- A turning column must go ±180° and at least 1.5° more before it is stopped. This part swings between two stop blocks and passes the column's push on to them.
- Datum: axis of a fixed 39.85 mm post, 388 mm from the column's axis; its flat seat is z = 0. A retaining ring sits at z = 28.3.
- Column: 251 mm radius, with a tooth out to 314 mm, nose radius 12 mm, flanks 15° to its centre line, from z = 6 up.
- Stop blocks: one each side. Each face is a soft pad, 4 mm thick, 21 mm from the post's axis at mid-height and at 28° to the line between the axes. It leans back 1.5° toward its top, and is 50 mm long, centred 71 mm along, from z = 0.4 to 28.4.
- Load: 8,250 N m on the column in a stall. In a crash the blocks crush from 130 kN.
- Open to dust; 200 a year.

Swung over, the flank must lie flat on the block, so the dog is a straight bar 42 mm wide. The face's lean, 0.7 mm over the dog's thickness, goes into the soft pad. The 40 mm bore has 0.15 mm of play on the post. The dog stops the tooth about 1.6° past the half turn.

The tooth then bears 80 mm from the pivot, almost opposite the block's middle at 71 mm. A stall puts 8,250 / 0.263 = 31 kN there. In a crash the contact moves outward but stays over the block, so the dog is squeezed more than bent, and the post sees only a part of the force. The tooth touches along a line and will mark the flank in a crash, hence quenched and tempered 42CrMo4, milled from bar.

The dog reaches 132 mm from the post's axis, which leaves 5 mm to the column. Its nose is bevelled 16 × 14 mm on both sides: a returning tooth meets it near its centre line and swings it over instead of jamming it. The thickness of 28 mm leaves 0.3 mm under the retaining ring. A 30 mm radius round the post leaves a 10 mm wall.

The model, in FreeCAD:

```python
"""Stop dog. The column's tooth swings it against a stop, either way, so that the column has a full turn and 1.6 degrees more each way.
With the block fully upset, the tooth still bears on its flat flank, 22 from the bevel."""

import math

import FreeCAD as App
import Part
from FreeCAD import Vector

DOG_NOSE = 132
DOG_TAIL = 30
DOG_WIDTH = 42
DOG_HEIGHT = 28
DOG_POINT, DOG_CORNER = (16, 14), 5  # the bevels of its nose, along and across: the tooth meets it near its centre line, and can't jam it
DOG_POST = 40
DOG_ROOT = 12  # the fillets between its flanks and its round tail


def opposite(point):
    """The same point on the other flank."""
    return Vector(point.x, -point.y, point.z)


half, (along_, across) = DOG_WIDTH / 2, DOG_POINT

# each root fillet touches the flank and the tail's circle
centre = Vector(-math.sqrt((DOG_TAIL + DOG_ROOT) ** 2 - (half + DOG_ROOT) ** 2), half + DOG_ROOT, 0)
on_flank = Vector(centre.x, half, 0)
on_tail = centre * (DOG_TAIL / (DOG_TAIL + DOG_ROOT))
middle = centre + ((on_flank - centre) + (on_tail - centre)).normalize() * DOG_ROOT

flank = [on_flank, Vector(along_ - DOG_NOSE, half, 0), Vector(-DOG_NOSE, half - across, 0)]
nose = Part.makePolygon(flank + [opposite(point) for point in flank[::-1]])
tail = [
    Part.Arc(opposite(on_flank), opposite(middle), opposite(on_tail)).toShape(),
    Part.Arc(opposite(on_tail), Vector(DOG_TAIL, 0, 0), on_tail).toShape(),
    Part.Arc(on_tail, middle, on_flank).toShape(),
]
plan = Part.Face(Part.Wire(nose.Edges + tail))

dog = plan.extrude(Vector(0, 0, DOG_HEIGHT))
corners = [e for e in dog.Edges if e.BoundBox.ZLength > DOG_HEIGHT / 2 and e.CenterOfMass.x < -DOG_TAIL]
dog = dog.makeFillet(DOG_CORNER, corners)
dog = dog.cut(Part.makeCylinder(DOG_POST / 2, DOG_HEIGHT))

result = dog
Part.show(result)
```
